An upright ball screw hangs in a pair of angular-contact bearings. This cap holds the bearings in their mount from below and carries the buffer for the top of the stroke.

- The bearings are 22 mm in outside diameter and together 14 mm wide, in a bore 14 mm deep. Their real width may be slightly under size, yet the outer rings must always be clamped.
- The inner rings and a 12 mm screw turn in the middle and must stay free.
- The buffer is a urethane ring, 22 × 14 × 12 mm; its free face must lie 17 mm below the mount's face.
- A wall stands 18 mm behind the screw's axis.
- Axial load is up to 1,090 N in either direction.
- The mount's face round the bore is solid aluminium. 150 a year.

A flat cap would touch the mount first and leave narrow bearings loose. So only a raised land bears, 0.5 mm high and 21.8 mm in diameter. It enters the 22 mm bore and follows rings that are up to 0.5 mm short. With full-width bearings, the gap stays under the rim and the screws' whole force goes into the rings.

The 17 mm bore clears the screw by 2.5 mm all round and leaves the land on the outer rings alone.

The buffer needs its seat 5 mm below the mount. A recess 2 mm deep keeps it central, which makes the cap 7 mm thick.

The wall at 18 mm limits the outline to a 34 mm square, 1 mm clear. Four M3 screws fit in its corners, on a 25 mm square; each takes 1,090 / 4 = 270 N. The cap is milled from 6061-T6 plate.

The model, in FreeCAD:

```python
"""Bearing cap, drawn upside down: the mount's face is z = 0, and z runs down the screw."""

import FreeCAD as App
import Part
from FreeCAD import Vector

CAP_NIP = 0.5
Z_PAIR = (8, 22, 14)  # two 708
Z_CAP, Z_CAP_T, Z_CAP_HOLE = 34, 7, 12.5
Z_BUFFER, Z_BUFFER_SEAT = (22, 14, 12), 2
METRIC = {3: (0.5, 3.4, 6.5, 3.5, 5.5, 2.5), 4: (0.7, 4.5, 8, 4.5, 7, 3), 5: (0.8, 5.5, 10, 5.5, 8.5, 4),
          6: (1, 6.6, 11, 6.5, 10, 5), 8: (1.25, 9, 15, 8.5, 13, 6), 10: (1.5, 11, 18, 10.5, 16, 8)}
UP = Vector(0, 0, 1)
ORIGIN = [(0, 0, 0)]


def boss(shape, points, way, d, length):
    return shape.fuse([Part.makeCylinder(d / 2, length, Vector(*point), way) for point in points]).removeSplitter()


def drill(shape, points, way, d, depth):
    """Holes into the face that looks along way."""
    return shape.cut([Part.makeCylinder(d / 2, depth, Vector(*point), way * -1) for point in points])


def at_height(points, z):
    return [(x, y, z) for x, y in points]


def square(half):
    return [(x, y) for x in (-half, half) for y in (-half, half)]


size = Z_CAP
t = Z_CAP_T
hole = Z_CAP_HOLE
m = 3
pair = Z_PAIR
buffer = Z_BUFFER
sink = Z_BUFFER_SEAT

p = Part.makeBox(size, size, t - CAP_NIP, Vector(-size / 2, -size / 2, CAP_NIP))
p = p.makeFillet(4, [e for e in p.Edges if abs(e.Length - (t - CAP_NIP)) < 1e-6])
p = boss(p, ORIGIN, UP, pair[1] - 0.2, CAP_NIP)
p = drill(p, [(0, 0, t)], UP, pair[1] - 5, t)
p = drill(p, [(0, 0, t)], UP, buffer[0], sink)
p = drill(p, at_height(square(hole), t), UP, METRIC[m][1], t)

result = p
Part.show(result)
```
